Thin carrier that holds four contacts of a stacked SFP connector: 2,000,000 a year. Our moulding shop doesn't run liquid-crystal polymer.

Datum (mm): x from the cage's rear, z from its top toward the board.

- Contacts, 0.2 thick in the middle plane, have tails at x = 2.15, 4.65, 7.15, 9.65 and z = 25.2. They turn forward at z = 5.45, 7.15, 18.05, 19.75 and leave at x = 11.6.
- Carriers stand at 0.8 pitch in a housing, from x = 0.3 to 11.6, pushed in from behind.
- The housing's ceiling is at z = 1.2 in front and 0.11 higher at the rear, with a window at x = 2.35 to 4.0 for a catch.
- A keyed opening, 2.3 high at z = 10.9, runs forward from x = 11.6 into free space. It must guide the carrier before the contacts enter their grooves, 4.05 before the end.
- Seating: 80 N toward the board.
- The top contact forms a 100 ohm pair with its neighbour's, face to face.
- Air collects behind z = 6.5 to 21.5.
- V-0.

The contacts are long and slender, so the plastic is moulded round them. At 0.8 pitch, a thickness of 0.76 leaves 0.04 between carriers and a skin of 0.28 on each side of the metal. With liquid-crystal polymer ruled out, I use V-0 PBT with 30% glass; filling those skins has to be tested.

A tongue 2.2 high and 5.5 long enters the keyed opening 1.45 before the contacts reach their grooves. Along the top edge, a slot frees an arm 0.8 high with a 0.45 barb. From barb to root it is 7.5 long, so snapping in strains it by 3 x 0.8 x 0.45 / (2 x 7.5²), about 1%. A small foot at the rear fills the gap under the sloping ceiling, so that the seating force is borne there too.

A window 1 mm high bares most of the top contact's forward run, since air between the pair raises its impedance. Round holes show where mould pins steady the long runs. The rear edge is cut back 0.8 for the air.

The model, in FreeCAD:

```python
"""Wafer A."""

import FreeCAD as App
import Part
from FreeCAD import Vector
from math import cos, radians, sin, tan

T = 0.25
PORT_H = 8.95
HEIGHT = 25.2
PLAY = 0.05
MID_Z = HEIGHT / 2
PLENUM_L = 0.8
PLENUM_Z = (6.5, 21.5)
DECK = MID_Z - T - PORT_H  # from the middle to a port
DRAFT = 0.55
HOUSING_X = T + PLAY
CARD_H = 2.9  # from the separator to a slot's middle: a card's 2.75 and a share of the module's play
CARD_Z = [MID_Z - DECK - CARD_H, MID_Z + DECK + CARD_H]
WAFER_T = 0.76
WAFER_X = 11.6
WAFER_Z = 1.2
RAIL_H = 0.6  # B rides on a rail of the housing's roof, and A between the rails
TONGUE_Z, TONGUE_L, TONGUE_H, TONGUE_LEAD = (10.9, 14.3), 5.5, 2.2, 0.2  # of A and B: each fits only its own slot, and leads the beams
FOOT_X, ARM_ROOT, ARM_H, ARM_GAP = 1.3, 10, 0.8, 1
BARB_X = 2.5
BARB_L = 1.3
BARB_H = 0.45
PINCH_Z, PINCH_D = (12.5, 22.8), 1.2
AIR_X, AIR_H = 9.6, 1  # up to here the first row lies bare: its data pairs run face to face, and air keeps them at 100 ohms
CONTACT_T, RUN_R, ROOT_W, ROOT_L = 0.2, 0.6, 0.8, 2
RUN_W = (0.8, 0.8, 0.8, 0.6)  # staggered, the first and last rows make data pairs of about 100 ohms
TAIL_X, TAIL_PITCH = 2.15, 2.5
BEAM_Z = 0.85


def taper(depth):
    """What draft adds to a width over this depth."""
    return 2 * depth * tan(radians(DRAFT))


def run_x(kind, row):
    """Where a contact runs toward the board, in line with its tail."""
    return TAIL_X + (row + kind / 2) * TAIL_PITCH


def line(*points):
    """Edges through these (x, z) points."""
    return Part.makePolygon([Vector(x, 0, z) for x, z in points]).Edges


def arc(x, z, r, start, end):
    """Arc about (x, z), from one angle to another, as a list of one edge."""
    angles = [radians(a) for a in (start, (start + end) / 2, end)]
    return [Part.Arc(*[Vector(x + r * cos(a), 0, z + r * sin(a)) for a in angles]).toShape()]


def plate(edges, thickness):
    """Plate of this outline, centred on the wafer's middle plane."""
    face = Part.Face(Part.Wire(edges))
    face.translate(Vector(0, -thickness / 2, 0))
    return face.extrude(Vector(0, thickness, 0))


def block(x, z, length, height, thickness):
    """Box from its lower rear corner, centred on the wafer's middle plane."""
    return Part.makeBox(length, thickness, height, Vector(x, -thickness / 2, z))


def contact(kind, row):
    """Contact of wafer A (kind 0) or B (1), as far as it lies in the wafer; row 0 lies next to the roof and has the rearmost tail."""
    x, card, way = run_x(kind, row), CARD_Z[row // 2], (-1, 1)[row % 2]
    z = card + way * BEAM_Z
    w = ROOT_W / 2
    bend_x, bend_z, end = x + RUN_R, z + RUN_R, z + ROOT_L
    # a beam's root keeps its width round the corner
    root = plate(
        arc(bend_x, bend_z, RUN_R + w, 180, 270)
        + line((bend_x, z - w), (WAFER_X, z - w), (WAFER_X, z + w), (bend_x, z + w))
        + arc(bend_x, bend_z, RUN_R - w, 270, 180)
        + line((x + w, bend_z), (x + w, end), (x - w, end), (x - w, bend_z)),
        CONTACT_T,
    )
    run = block(x - RUN_W[row] / 2, end, RUN_W[row], HEIGHT - end, CONTACT_T)
    return root.fuse(run).removeSplitter()


kind = 0

edge, corner = WAFER_Z + kind * RAIL_H, run_x(kind, 0) + RUN_R
foot_h = taper(WAFER_X - FOOT_X) / 2
through = 2 * WAFER_T

part = block(HOUSING_X, edge, WAFER_X - HOUSING_X, HEIGHT - edge, WAFER_T)

tip = WAFER_X + TONGUE_L
low, high = TONGUE_Z[kind] - TONGUE_H / 2, TONGUE_Z[kind] + TONGUE_H / 2
tongue = plate(
    line(
        (WAFER_X, low),
        (tip - TONGUE_LEAD, low),
        (tip, low + TONGUE_LEAD),
        (tip, high - TONGUE_LEAD),
        (tip - TONGUE_LEAD, high),
        (WAFER_X, high),
        (WAFER_X, low),
    ),
    WAFER_T,
)
part = part.fuse(tongue)

# the rear foot bears the press-in on the housing's drafted roof
part = part.fuse(block(HOUSING_X, edge - foot_h, FOOT_X - HOUSING_X, foot_h, WAFER_T))

# frees the latch arm
r = ARM_GAP / 2
gap_z = edge + ARM_H + r
gap = plate(
    arc(FOOT_X + r, gap_z, r, 180, 90)
    + line((FOOT_X + r, gap_z + r), (ARM_ROOT - r, gap_z + r))
    + arc(ARM_ROOT - r, gap_z, r, 90, -90)
    + line(
        (ARM_ROOT - r, gap_z - r),
        (FOOT_X + ARM_GAP, gap_z - r),
        (FOOT_X + ARM_GAP, edge),
        (FOOT_X, edge),
        (FOOT_X, gap_z),
    ),
    through,
)
part = part.cut(gap)

barb = plate(
    line(
        (BARB_X, edge),
        (BARB_X, edge - BARB_H),
        (BARB_X + BARB_L / 4, edge - BARB_H),
        (BARB_X + BARB_L, edge),
        (BARB_X, edge),
    ),
    WAFER_T,
)
part = part.fuse(barb).removeSplitter()

part = part.cut(block(HOUSING_X, PLENUM_Z[0], PLENUM_L, PLENUM_Z[1] - PLENUM_Z[0], through))
part = part.cut(block(corner, CARD_Z[0] - BEAM_Z - AIR_H / 2, AIR_X - corner, AIR_H, through))

# where the mould's pins steady the long contacts
for z, rows in zip(PINCH_Z, (2, 3)):
    for row in range(rows):
        pin = Part.makeCylinder(PINCH_D / 2, through, Vector(run_x(kind, row), -through / 2, z), Vector(0, 1, 0))
        part = part.cut(pin)

for row in range(4):
    part = part.cut(contact(kind, row))

result = part.removeSplitter()
Part.show(result)
```
